Round an incubator's opening, a 0.4 mm foil heater of 40 W keeps dew off the steel front, and a facing has to cover it, let the heat through and stand wiping with 70% ethanol. From the opening's middle, the space is 594 mm wide and runs from z = -381 to 388; the opening is 482 x 620 mm with 40 mm corners, and a rubber gasket grips its edge. Twelve steel insert heads, 9 mm across and 1.2 mm proud of the steel, stand at x = ±222 and ±262, z = ±351.8, and at x = ±283, z = ±16, and the glass door's brackets and keeper are tightened against six of them, while M5 pan-head screws close the other six; a 24 x 8 mm door switch sits at x = 180, z = 326, and production is 3,000 a year.

PVC sheet needs no paint, insulates the foil electrically and bears damp and brief wiping with ethanol. One die cuts the outline, the opening and every hole in a stroke, and adhesive holds the sheet to the foil.

The thickness is 0.7 mm. With the 0.4 mm foil, 0.8 mm would fill the 1.2 mm of the insert heads and leave nothing for the adhesive: a film of 0.05 mm would lift the plastic 0.05 mm above the heads, and the door's brackets would squeeze it. At 0.7 mm the sheet lies 0.05 mm below the heads, and the brackets tighten against steel. It is also thin enough for the heat: 40 W over 0.157 m², through 0.7 mm at 0.16 W/mK, costs 1.1 K.

The outline is 593 x 768 mm, 0.5 mm short of its neighbours on every side. The opening matches the steel behind, so the gasket grips both together. The insert holes are 10 mm, 0.5 mm clear of the heads all round, and the switch has a 25 x 9 mm window. Holes of 9.3 mm would be too tight: PVC grows about 0.05 mm per metre and kelvin more than the steel, so over the 704 mm between the upper and lower heads a sheet fitted 8 K warmer or colder than it was cut would take up 0.28 of their 0.3 mm of play, with next to none left for the die and the welded inserts. At 10 mm the play is 1 mm, and 0.72 mm is left for them. The pan heads that close six of the holes are under 10 mm across, so the incubator's designer is asked for an M5 nylon washer, 15 mm across, under each of these screws to cover its hole.

The part in build123d (millimetres):

```python
"""Face frame, drawn lying flat: Y is the height called z in the brief, from the opening's middle; the back is at Z = 0 and the front faces +Z."""

from build123d import *

CASE_H = 883
KICK_H, HEADER_H, STRIP_W = 48, 66, 593
CASTOR_H = 105
RAIL = 38
FLOOR = CASTOR_H + RAIL
DECK = FLOOR + CASE_H
MID = 572  # height of the middle of chamber and glass door
OPENING_W, OPENING_H, OPENING_R = 482, 620, 40
FACE_T = 0.7  # with the foil and 0.05 of adhesive, 0.05 below the insert heads
FACE_TOP = DECK - HEADER_H - 0.5 - MID
REED = (180, 326)
REED_W = 24
REED_H = 8
GLASS_H = 664
STRAP_T = 1.5
END_PLAY = 0.3
BRACKET_X = -242
BRACKET_Z, BRACKET_SCREW = GLASS_H / 2 + STRAP_T + 3 + END_PLAY, 15
BRACKET_SCREWS = [(BRACKET_X + dx, s * (BRACKET_Z + BRACKET_SCREW)) for s in (-1, 1) for dx in (-20, 20)]
KEEPER_SCREWS = [(283, -16), (283, 16)]
SPARE_INSERTS = [(-x, z) for x, z in BRACKET_SCREWS + KEEPER_SCREWS]


def pierce(plane, spots, shape, reach=3):
    """Cuts a shape, or a hole of that diameter, at each spot, to reach on both sides of the plane."""
    with BuildSketch(plane) as cuts, Locations(*spots):
        Circle(shape / 2) if isinstance(shape, (int, float)) else add(shape)
    extrude(cuts.sketch, reach, both=True, mode=Mode.SUBTRACT)


def oblong(w, h, r=0):
    with BuildSketch() as outline:
        RectangleRounded(w, h, r) if r else Rectangle(w, h)
    return outline.sketch


def block(x0, x1, y0, y1, z0, z1, mode=Mode.ADD):
    with Locations(((x0 + x1) / 2, (y0 + y1) / 2, (z0 + z1) / 2)):
        Box(abs(x1 - x0), abs(y1 - y0), abs(z1 - z0), mode=mode)


t = FACE_T

with BuildPart() as part:
    block(-STRIP_W / 2, STRIP_W / 2, FLOOR + KICK_H + 0.5 - MID, FACE_TOP, 0, t)
    pierce(Plane.XY, [(0, 0)], oblong(OPENING_W, OPENING_H, OPENING_R))
    pierce(Plane.XY, BRACKET_SCREWS + KEEPER_SCREWS + SPARE_INSERTS, 10)  # 0.5 clear of the heads, as PVC grows more than steel
    pierce(Plane.XY, [REED], oblong(REED_W + 1, REED_H + 1, 1))

result = part.part
```
